This is the shaft of a 3000 rpm servo motor, 10,000 a year, with 12 N m peak torque, 500 N across the middle of its output end and 150 N outward pull. The datum is its front shoulder. Ahead of it the output end is 14 k6 by 30 mm, with a 5 x 5 x 20 key at mid-length and an M5 centre thread. Behind it run a seal on 20 mm (1.25 to 6.25 mm), a 20 mm bore bearing (8 to 22), a rotor core (32.9 to 91) of 22 mm bore with an inward tongue 3 mm wide and 1 mm high, a 2 mm balance ring of 22.2 mm bore at each end of the core, a 15 mm bore bearing (109 to 120), and a resolver rotor of 9.52 mm bore (125.5 to 141.5) that must come off for service. The front bearing locates the shaft both ways.

All seats must run true to each other, so the shaft is one piece of C45, turned from bar, with every seat ground in one holding.

The key section is the weakest. Taken as an 11 mm round, 12 N m gives 46 MPa of shear, and the 500 N bends the shaft at its shoulder with 28 MPa. Plain C45 carries both without hardening. The seal's track does need it: a lip wants at least 45 HRC under it, about 420 HB, and plain C45 has some 200 HB, so the lip would wear a groove and leak. So the 20 mm seat is induction-hardened to 55 HRC from 2 to 6 mm, at least 0.5 mm deep once ground. The lip runs inside that band, at about 4.5 mm, and the band stops short of the shoulder and of the circlip groove, whose edges could crack in the quench. Hardening comes before grinding, which then takes off any distortion.

Diameters fall away from a 25 mm collar, so each part slides on from its own end. The collar stops the front bearing at 22 mm and the first balance ring at 30.9. Circlip grooves ahead of the front bearing and behind the rear one hold their inner rings. The core seat is 22.025 mm, a light press fit, and its 3.05 mm keyway is open to the rear for the tongue.

The tail is 9.49 mm, a sliding fit for the resolver. It ends at 141 mm, 0.5 short of the resolver's end, so a washer under an M4 end screw clamps the rotor and not the shaft.

The model, in build123d:

```python
"""Shaft."""

import math
from build123d import *

END_D = 14.005  # k6
END_L = 30
END_TAP, END_TAP_L, END_DRILL_L, END_CONE = 5, 12.5, 17, 8.1
KEY, KEY_L = 5, 20
KEYWAY_W, KEYWAY_L, KEYWAY_DEPTH = 4.97, KEY_L + 0.2, 3  # P9
KEY_Z = -END_L / 2
PITCH = {2.5: 0.45, 3: 0.5, 4: 0.7, 5: 0.8}
DRAFT = 1.5
LEAD_IN = 0.5
FRONT_BEARING, FRONT_BEARING_Z = (20, 47, 14), 8  # 6204
REAR_BEARING, REAR_BEARING_Z = (15, 35, 11), 109  # 6202
JOURNAL_FIT = 0.008
FRONT_CLIP = (19, 1.3, 1.2)  # DIN 471
REAR_CLIP = (14.3, 1.1, 1)  # DIN 471
SHEET, SHEETS = 0.35, 166
STACK = SHEET * SHEETS
STACK_END = 91
STACK_Z = STACK_END - STACK
CORE_BORE = 22
CORE_FIT = 0.025
CORE_KEYWAY = (3.05, 1.2)
RING_T = 2
COLLAR_D, SHOULDER_D = 25, 19
RESOLVER_L = 16
RESOLVER_Z = 125.5
RESOLVER_END = RESOLVER_Z + RESOLVER_L
TAIL_D, SHAFT_END = 9.49, RESOLVER_END - 0.5  # an end screw clamps the resolver's rotor to its shoulder
TAIL_TAP, TAIL_TAP_L, TAIL_DRILL_L, TAIL_CONE = 4, 12, 15, 6.7  # DIN 332 DS


def lean(length, degrees=DRAFT):
    return length * math.tan(math.radians(degrees))


HANGING = (Align.CENTER, Align.CENTER, Align.MAX)


def profile(corners, plane=Plane.XY):
    """A closed outline through (x, y) or (x, y, radius) corners."""
    with BuildSketch(plane) as outline:
        Polygon(*[corner[:2] for corner in corners], align=None)
        for x, y, *radius in corners:
            if radius:
                fillet(outline.vertices().sort_by_distance((x, y, 0))[0], radius[0])
    return outline.sketch


def half_section(*corners):
    """Half the section of a round piece, through (radius, z) corners."""
    return profile(corners, Plane.XZ)


def drill_section(d, depth, point=140):
    """Half the section of a blind hole that runs from z = 0 toward -z."""
    return half_section((0, 0), (d / 2, 0), (d / 2, -depth), (0, -depth - lean(d / 2, 90 - point / 2)))


def tapped_hole(size, thread, depth):
    with BuildPart() as hole:
        revolve(drill_section(size - PITCH[size], depth), Axis.Z)
        Cylinder(size / 2, thread, align=HANGING)
    return hole.part


def groove_section(d, other_d, z, width):
    return half_section((d / 2, z), (other_d / 2, z), (other_d / 2, z + width), (d / 2, z + width))


FRONT_SEAT_END = FRONT_BEARING_Z + FRONT_BEARING[2]
FRONT_JOURNAL, REAR_JOURNAL, CORE_SEAT = FRONT_BEARING[0] + JOURNAL_FIT, REAR_BEARING[0] + JOURNAL_FIT, CORE_BORE + CORE_FIT
COLLAR_END, CORE_SEAT_END = STACK_Z - RING_T, STACK_END + RING_T + 1
FRONT_STEPS = [(END_D, -END_L), (FRONT_JOURNAL, 0), (COLLAR_D, FRONT_SEAT_END)]  # diameter, and where it begins
REAR_STEPS = [(TAIL_D, SHAFT_END), (REAR_JOURNAL, RESOLVER_Z), (SHOULDER_D, REAR_BEARING_Z), (CORE_SEAT, CORE_SEAT_END), (COLLAR_D, COLLAR_END)]
SHAFT_GROOVES = [(FRONT_CLIP, FRONT_BEARING_Z - FRONT_CLIP[1]), (REAR_CLIP, REAR_BEARING_Z + REAR_BEARING[2])]


def stepped_contour(steps, way):
    """(radius, z) from one end of the shaft up to its collar, with a lead-in at each step."""
    contour = []
    for d, z in steps:
        contour += [(contour[-1][0], z)] if contour else []
        contour += [(d / 2 - LEAD_IN, z), (d / 2, z + way * LEAD_IN)]
    return contour


with BuildPart() as shaft:
    # The seal's track, from z = 2 to 6, is induction-hardened to 55 HRC before grinding
    revolve(half_section((0, -END_L), *stepped_contour(FRONT_STEPS, 1), *stepped_contour(REAR_STEPS, -1)[::-1], (0, SHAFT_END)), Axis.Z)
    for (d, width, _), z in SHAFT_GROOVES:
        revolve(groove_section(d, COLLAR_D, z, width), Axis.Z, mode=Mode.SUBTRACT)
    for end, size, thread, depth, cone in ((Location((0, 0, -END_L), (180, 0, 0)), END_TAP, END_TAP_L, END_DRILL_L, END_CONE),
                                           (Location((0, 0, SHAFT_END)), TAIL_TAP, TAIL_TAP_L, TAIL_DRILL_L, TAIL_CONE)):
        with Locations(end):
            add(tapped_hole(size, thread, depth), mode=Mode.SUBTRACT)
            Cone(0, cone / 2, lean(cone / 2, 60), align=HANGING, mode=Mode.SUBTRACT)
    with BuildSketch(Plane.YZ.offset(END_D / 2 - KEYWAY_DEPTH)):
        with Locations((0, KEY_Z)):
            SlotOverall(KEYWAY_L, KEYWAY_W, rotation=90)
    extrude(amount=KEY, mode=Mode.SUBTRACT)
    # keyway for the core, open to the rear
    with BuildSketch(Plane.YZ.offset(CORE_BORE / 2 - CORE_KEYWAY[1])):
        with Locations((0, (STACK_Z + CORE_SEAT_END) / 2)):
            SlotCenterToCenter(CORE_SEAT_END - STACK_Z, CORE_KEYWAY[0], rotation=90)
    extrude(amount=KEY, mode=Mode.SUBTRACT)

result = shaft.part
```
